Design the sliding contact of a voltage regulator. Three of them sit side by side in a holder and run along a bare copper winding.

- Datum: the winding's axis. Its surface is 120 mm in diameter, a helix of 1.5 mm strip at 1.83 mm pitch, with 0.92 V a turn.
- The three contacts lie in one plane, 32° apart. The voltage they bridge together must stay below the 2.4 V that two contacts drop.
- Pocket: 32.2 mm wide and 4.8 mm high, from 64 to 83 mm from the axis, with a flat floor.
- A 5 mm spring pushes on the middle of the back: 5.5 N with the back 80 mm from the axis, 3.6 N after 8 mm of wear.
- A 2.5 mm copper rope enters from above, 75 mm from the axis, and moves with the contact.
- Current: up to 63 A a holder, 21 A each.
- Speed 76 mm/s, dusty air.
- 5400 a year.

Thickness decides this part. Three touched turns bridge 2 × 0.917 = 1.83 V, which is allowed; four would give 2.75 V. A fourth turn is reached at a span of 2 × 1.83 + 0.33 = 4.0 mm along the helix. The turns climb 0.48 mm across the three contacts, so a 3.4 mm nose spans 3.88 mm. A 3.6 mm nose would already be too thick.

The nose is 32 mm wide, which makes 1.09 cm² and 19 A/cm² at 21 A. That is hard work, so I choose hard electrographite.

Behind the nose the body is 4.7 mm thick. It fits the pocket closely, and it has room for the rope's hole, 2.6 mm wide and 3.5 mm deep, which would break through the nose's thickness. The step is 9 mm from the running face, so 1 mm of nose is left after 8 mm of wear.

The contact is milled from ground plate, with its face cut to a 60 mm radius so that it beds from the start.

CAD program (CadQuery, mm):

```python
"""Carbon. Hard electrographite, bedded to the column. The three noses of a holder span 3.88 of the helix, where 4 would reach a fourth turn:
they bridge 1.83 V at most, which is under the 2.4 V that two contacts drop."""

import cadquery as cq

COLUMN_D = 120
CARBON_L = 20
CARBON_W = 32
CARBON_T = 4.7
NOSE_L, NOSE_T = 9, 3.4  # the carbon's wearing end: 15 A/cm2 at rated load, 19 on the lowest mains
SHUNT_D = 2.5
SHUNT_RADII = (75, 86)
SHUNT_SUNK = 3.5
SHUNT_HOLE = SHUNT_D + 0.1
CARBON_BACK = COLUMN_D / 2 + CARBON_L

column = cq.Workplane("XY").circle(COLUMN_D / 2).extrude(CARBON_T, both=True)
nose_step = (
    cq.Workplane("XY", origin=(0, 0, NOSE_T - CARBON_T / 2))
    .circle(COLUMN_D / 2 + NOSE_L)
    .extrude(CARBON_T)
)

carbon = (
    cq.Workplane("XY")
    .box(CARBON_W, CARBON_BACK, CARBON_T, centered=(True, False, True))
    .cut(column)
    .cut(nose_step)
    .faces(">Z")
    .workplane(origin=(0, SHUNT_RADII[0], 0))
    .hole(SHUNT_HOLE, SHUNT_SUNK)
)

result = carbon
```
